In a robot wrist's gear train, a lay shaft takes torque from a large wheel and passes it to a larger, slower one.

- Bearings: two taper rollers of 25 × 47 × 15, whose outer backs lie 82 mm apart. Positions below count from the first back.
- Output: it drives an 82-tooth wheel of module 3, profile shift -0.3, at 150 mm centre distance, lying between 16 and 48.
- Input: a 108-tooth wheel with a 45 mm bore and two keyways for 8 × 7 × 12 keys, its hub from 49 to 65.5.
- Torque: 270 Nm rated, 670 at peak, reversing, at about 100 rpm.
- The gears run in oil. Teeth can't be ground after hardening; seats can.
- 1,000 a year.

A centre distance of 150 with 82 teeth leaves 18 for the pinion. Cut into the shaft itself, it needs no joint of its own. A profile shift of +0.3 thickens its roots and matches the wheel's -0.3.

The blank is turned from 16MnCr5, then hobbed and case-hardened. The teeth are 32.5 wide and thinned by 0.1, which leaves room for movement in the quench, since their flanks stay as hobbed. Journals and wheel seat are ground.

The 45 mm seat lies right beside the teeth. Their root circle is 48.3, so the hob runs out over the seat without touching it.

At 670 Nm two keys alone would be pressed with about 400 MPa. The wheel is therefore also shrunk on, with 0.06 interference, and fit and keys share the load. The keyways lie opposite each other, 4 deep, which leaves a 37 mm core: 68 MPa of torsion at peak. Short 32 mm collars back up the bearings.

CAD program (build123d, mm):

```python
"""Axis 5 shaft. It stands on z, and the first bearing's outer back, from which positions are counted, lies at z = 99."""

import math
from collections import namedtuple
from build123d import *

Gear = namedtuple("Gear", "module teeth shift z0 z1 backlash")
Bearing = namedtuple("Bearing", "bore outside width tapered")
Keys = namedtuple("Keys", "seat start length sides")
X, Y, Z = Vector(1, 0, 0), Vector(0, 1, 0), Vector(0, 0, 1)
STOCK = 3  # on cast faces that are machined
SHRINK = 0.06
SLOT_TRAVEL = 1  # what a dowel's slot is longer than wide
BEARING_32005 = Bearing(25, 47, 15, True)
KEY_W = 8
KEY_H = 7
KEY_SUNK = 4
BACKLASH = 0.1
SHAFT_PINION_5 = Gear(3, 18, 0.3, 115.5, 148, BACKLASH)
SHAFT_5_ENDS = (99, 181)
Bore = namedtuple("Bore", "at d depth lead above", defaults=(0, 0, STOCK + 1))  # depth 0: a round face
Flat = namedtuple("Flat", "at length width above", defaults=(STOCK + 1,))
Drill = namedtuple("Drill", "at d depth tap tap_depth pitch ream sink", defaults=(0, 0, 0, False, 0))
Slot = namedtuple("Slot", "at d depth")  # for a dowel; it runs along the x of its seat
Lead = namedtuple("Lead", "at d lead")  # the chamfer of a bore that is cut from its other end
Groove = namedtuple("Groove", "at d width inner", defaults=(0,))  # in a bore's wall, below its seat; with an inner diameter, in a face
CUT = Mode.SUBTRACT
WAYS = {"x": X, "y": Y, "z": Z}


def polar(r, angle, centre=(0, 0)):
    return centre[0] + r * math.cos(math.radians(angle)), centre[1] + r * math.sin(math.radians(angle))


def spot(axis, uv, level):
    """The point at that level on an axis; uv are the other two coordinates, in the order x, y, z."""
    u, v = uv[:2]
    return Vector({"x": (level, u, v), "y": (u, level, v), "z": (u, v, level)}[axis])


def rounded(corners):
    """A closed outline as (start, middle of the arc or None, end), with its corners rounded or chamfered."""
    turns = []
    for before, corner, after in zip([corners[-1], *corners], corners, [*corners[1:], corners[0]]):
        p, edge = Vector(corner[:2]), corner[2] if len(corner) > 2 else 0
        a, b = (Vector(before[:2]) - p).normalized(), (Vector(after[:2]) - p).normalized()
        half = math.radians(a.get_angle(b)) / 2
        back = edge / math.tan(half) if edge > 0 else -edge
        turns.append((p + a * back, p + (a + b).normalized() * (edge / math.sin(half) - edge) if edge > 0 else None, p + b * back))
    return linked(turns)


def wrapped(circles, inset=0):
    """The outline of a band round circles (u, v, r), given anticlockwise."""
    normals = [math.degrees(math.atan2(b[1] - a[1], b[0] - a[0]) - math.acos((a[2] - b[2]) / math.dist(a[:2], b[:2])))
               for a, b in zip(circles, [*circles[1:], circles[0]])]
    return linked([[Vector(polar(c[2] - inset, start + (end - start) % 360 * share, c)) for share in (0, 0.5, 1)]
                   for c, start, end in zip(circles, [normals[-1], *normals], normals)])


def linked(turns):
    path = []
    for turn, following in zip(turns, [*turns[1:], turns[0]]):
        path += [tuple(turn), (turn[2], None, following[0])]
    return [tuple(p and (p.X, p.Y) for p in leg) for leg in path if (leg[0] - leg[2]).length > 1e-6]


def legs_of(outline):
    return outline if isinstance(outline[0][0], tuple) else rounded(outline)


def sketch(outline, place):
    """The face inside an outline; place turns its (u, v) into a point."""
    return Face(Wire([Edge.make_three_point_arc(place(a), place(m), place(b)) if m else Edge.make_line(place(a), place(b)) for a, m, b in legs_of(outline)]))


def section(axis, level, outline):
    return sketch(outline, lambda p: spot(axis, p, level))


def turned(axis, profile, centre=(0, 0), mode=Mode.ADD):
    """Revolves a profile of (radius, level) about an axis through the centre."""
    revolve(sketch(profile, lambda p: spot(axis, (centre[0], centre[1] - p[0]), p[1])), Axis(spot(axis, centre, 0), WAYS[axis]), mode=mode)


def band(inner, outer, z0, z1, edge=0):
    return [(inner, z0, edge if inner else 0), (outer, z0, edge), (outer, z1, edge), (inner, z1, edge if inner else 0)]


def slot_outline(r):
    return wrapped([(SLOT_TRAVEL / 2, 0, r), (-SLOT_TRAVEL / 2, 0, r)])


def cutter(cut):
    """The room that a cut clears."""
    if isinstance(cut, Flat):
        return Solid.make_box(cut.length, cut.width, cut.above).moved(cut.at.location * Pos(-cut.length / 2, -cut.width / 2))
    r = cut.d / 2
    if isinstance(cut, Slot):
        return Solid.extrude(section("z", -cut.depth, slot_outline(r)), Z * (cut.depth + 1)).moved(cut.at.location)
    if isinstance(cut, Bore):
        mouth = [(r, -cut.lead), (r + cut.lead, 0)] if cut.lead else []
        profile = [(0, -cut.depth), (r, -cut.depth), *mouth, (r + cut.lead, cut.above), (0, cut.above)]
    elif isinstance(cut, Lead):
        profile = [(0, -cut.lead - 1), (r - 1, -cut.lead - 1), (r + cut.lead, 0), (0, 0)]
    elif isinstance(cut, Groove):
        profile = band(cut.inner / 2, r, -cut.width, 0)
    else:
        thread = [(r, -cut.tap_depth), (cut.tap / 2, -cut.tap_depth)] if cut.tap else []
        countersink = [(r, r - cut.sink / 2), (cut.sink / 2, 0)] if cut.sink else []
        profile = [(0, -cut.depth - r / math.tan(math.radians(59))), (r, -cut.depth), *thread, *countersink, (max(cut.d, cut.tap, cut.sink) / 2, 1), (0, 1)]
    return Solid.revolve(section("y", 0, profile), 360, Axis.Z).moved(cut.at.location)


def machine(cuts):
    """Faces first, then bores, then holes."""
    for kind in (Flat, Bore, Lead, Groove, Slot, Drill):
        if tools := [cutter(cut) for cut in cuts if isinstance(cut, kind)]:
            add(tools, mode=CUT)


def interference(bearing, d):
    """Taper roller bearings are set after fitting; the others must keep their own play."""
    return 0.02 if not bearing.tapered else 0.03 if d < 70 else 0.04 if d < 200 else 0.05


def journal_r(bearing):
    return (bearing.bore + interference(bearing, bearing.bore)) / 2


def tip_radius(gear):
    return gear.module * (gear.teeth / 2 + 1 + gear.shift)


def cut_teeth(gear):
    """Cuts the gaps of an involute gear, 20 degrees; a tooth points along x."""
    pressure, pitch, tip = math.radians(20), gear.module * gear.teeth / 2, tip_radius(gear)
    base, root = pitch * math.cos(pressure), tip - 2.25 * gear.module
    thick = gear.module * (math.pi / 2 + 2 * gear.shift * math.tan(pressure)) - gear.backlash
    involute = lambda angle: math.tan(angle) - angle
    half = lambda r: math.degrees(thick / 2 / pitch + involute(pressure) - involute(math.acos(min(base / r, 1))))
    foot, legs = max(base, root), []
    radii = (foot, (2 * foot + tip) / 3, tip + 0.1)
    for k in range(gear.teeth):
        rising, falling = ([Vector(polar(r, 360 * k / gear.teeth + side * half(r))) for r in (root, *radii)] for side in (-1, 1))
        legs += [(rising[0], None, rising[1]), rising[1:], falling[:0:-1], (falling[1], None, falling[0])]
    teeth = section("z", gear.z0, linked(legs))
    extrude(Face(Wire.make_circle(tip + 2, Plane.XY.offset(gear.z0)), [teeth.outer_wire()]), gear.z1 - gear.z0, dir=Z, mode=CUT)


def solid(outside):
    return [*outside, (0, outside[-1][1]), (0, outside[0][1])]


def rim(gear):
    return [(tip_radius(gear), gear.z0), (tip_radius(gear), gear.z1)]


def round_piece(profile, cuts=(), gear=None):
    with BuildPart() as piece:
        turned("z", profile)
        if gear:
            cut_teeth(gear)
        machine(cuts)
    return piece.part


JOURNAL_R, JOURNAL_W = journal_r(BEARING_32005), BEARING_32005.width
SEAT_5_D = 45
KEYS_5 = Keys(SEAT_5_D, SHAFT_PINION_5.z1 + 4.5, 12, (1, -1))
SHAFT_5_PROFILE = solid([(JOURNAL_R, SHAFT_5_ENDS[0] + 1, -1), (JOURNAL_R, SHAFT_5_ENDS[0] + JOURNAL_W), (16, SHAFT_5_ENDS[0] + JOURNAL_W), (16, SHAFT_PINION_5.z0),
                         *rim(SHAFT_PINION_5), ((SEAT_5_D + SHRINK) / 2, SHAFT_PINION_5.z1), ((SEAT_5_D + SHRINK) / 2, SHAFT_5_ENDS[1] - JOURNAL_W - 1, -0.5),
                         (16, SHAFT_5_ENDS[1] - JOURNAL_W - 1), (16, SHAFT_5_ENDS[1] - JOURNAL_W), (JOURNAL_R, SHAFT_5_ENDS[1] - JOURNAL_W), (JOURNAL_R, SHAFT_5_ENDS[1] - 1, -1)])


def key_seats(keys):
    """The middle of each keyway's floor, with x along the shaft."""
    return [Plane((side * (keys.seat / 2 - KEY_SUNK), 0, keys.start + keys.length / 2), x_dir=Z, z_dir=X * side) for side in keys.sides]


profile = SHAFT_5_PROFILE
gear = SHAFT_PINION_5
keys = KEYS_5

with BuildPart() as shaft:
    add(round_piece(profile, gear=gear))
    with BuildSketch(*key_seats(keys)):
        SlotCenterToCenter(keys.length, KEY_W)
    extrude(amount=KEY_H, mode=CUT)

result = shaft.part
```
